With the drip tray out, a hand can reach into the left bay of our cooking machine, toward mains wiring. We need a barrier there. Datum: machine centre on the bench, x right, y rear, z up, mm.

The bay runs from the frame's side at x −241.5 to a chamber wall at x −110, and from the frame's floor at z 15.5 to a plate at z 152.5. The tray's cradle ends at y −23; the wiring starts at y −8. A steam duct crosses the bay from x −168.5 to −110.5, its underside at z 96. The chamber wall's foot reaches out to x −128 and up to z 16.5. A 3 mm cable passes at x −116, z 84, and two thin leads pass over the top at z 150.

The frame offers 3.4 holes in its floor at (−222, −28.5) and (−155, −28.5), and one in its side at y −28.5, z 125. No gap may admit a 12 mm test finger. It only has to bear a hand's push; 2,000 a year.

The barrier has 15 mm between cradle and wiring, so a flat sheet across the bay at y −20 is enough. I laser-cut it from 1.5 aluminium and bend two flanges, each reaching 15 forward to the frame's holes. A foot 100 long takes two clinched M3 nuts, and a side flange 46 high takes one. The screws then come from outside the frame, where a driver has room.

The outline steps round the duct: full width up to z 93, then only as far as x −171.5 up to z 148. That leaves about 3 at the duct and 4.5 at the top for the two leads. The right edge stops at x −121. Its gap of 11 to the chamber wall passes the cable but not a 12 mm finger, and its lower edge, at z 18.5, clears the wall's foot by 2.

The part in CadQuery (millimetres):

```python
"""Guard."""

import cadquery as cq

CHASSIS_T = 1.5
FLOOR_Z = 14
FLOOR_TOP = FLOOR_Z + CHASSIS_T
CHASSIS_X = 243
GUARD_Y, GUARD_X, GUARD_TOP, GUARD_FLANGE = -20, -121, 148, 15
GUARD_SCREWS_Y, GUARD_SCREWS_X, GUARD_SCREW_Z = -28.5, (-222, -155), 125
DUCT_X = -139.5
DUCT_W = 58
DUCT_LOW = 95
CLINCH_HOLE = {3: 4.2, 4: 5.4}

END_WALL_X = CHASSIS_X - CHASSIS_T
GUARD_SCREWS, GUARD_SIDE_SCREW = [(x, GUARD_SCREWS_Y) for x in GUARD_SCREWS_X], [(GUARD_SCREWS_Y, GUARD_SCREW_Z)]

t, left, floor = CHASSIS_T, CHASSIS_T / 2 - END_WALL_X, FLOOR_TOP + CHASSIS_T / 2
low, edge, notch = floor + 1.5 * t, left + 1.5 * t, (DUCT_X - DUCT_W / 2 - 3, DUCT_LOW - 2)
bend_y = GUARD_Y - 1.5 * t  # where both flanges start to bend
front, back = GUARD_Y - t / 2, GUARD_Y + t / 2

plate = (
    cq.Workplane("XZ", origin=(0, GUARD_Y, 0))
    .polyline([(edge, low), (GUARD_X, low), (GUARD_X, notch[1]), notch, (notch[0], GUARD_TOP), (edge, GUARD_TOP)])
    .close()
    .extrude(t / 2, both=True)
)

# Square bends of inner radius t
foot = (
    cq.Workplane("YZ", origin=(left + 6, 0, 0))
    .moveTo(GUARD_Y - GUARD_FLANGE, floor - t / 2)
    .lineTo(bend_y, floor - t / 2)
    .tangentArcPoint((back, low), relative=False)
    .lineTo(back, floor + 10)
    .lineTo(front, floor + 10)
    .lineTo(front, low)
    .tangentArcPoint((bend_y, floor + t / 2), relative=False)
    .lineTo(GUARD_Y - GUARD_FLANGE, floor + t / 2)
    .close()
    .extrude(100)
)
side = (
    cq.Workplane("XY", origin=(0, 0, GUARD_TOP))
    .moveTo(left - t / 2, GUARD_Y - GUARD_FLANGE)
    .lineTo(left - t / 2, bend_y)
    .tangentArcPoint((edge, back), relative=False)
    .lineTo(left + 10, back)
    .lineTo(left + 10, front)
    .lineTo(edge, front)
    .tangentArcPoint((left + t / 2, bend_y), relative=False)
    .lineTo(left + t / 2, GUARD_Y - GUARD_FLANGE)
    .close()
    .extrude(-2 * (GUARD_TOP - GUARD_SCREW_Z))
)

foot_holes = (
    cq.Workplane("XY", origin=(0, 0, FLOOR_TOP))
    .pushPoints(GUARD_SCREWS)
    .circle(CLINCH_HOLE[3] / 2)
    .extrude(t)
)
side_holes = (
    cq.Workplane("YZ", origin=(left, 0, 0))
    .pushPoints(GUARD_SIDE_SCREW)
    .circle(CLINCH_HOLE[3] / 2)
    .extrude(t, both=True)
)

result = plate.union(foot).union(side).cut(foot_holes).cut(side_holes)
```
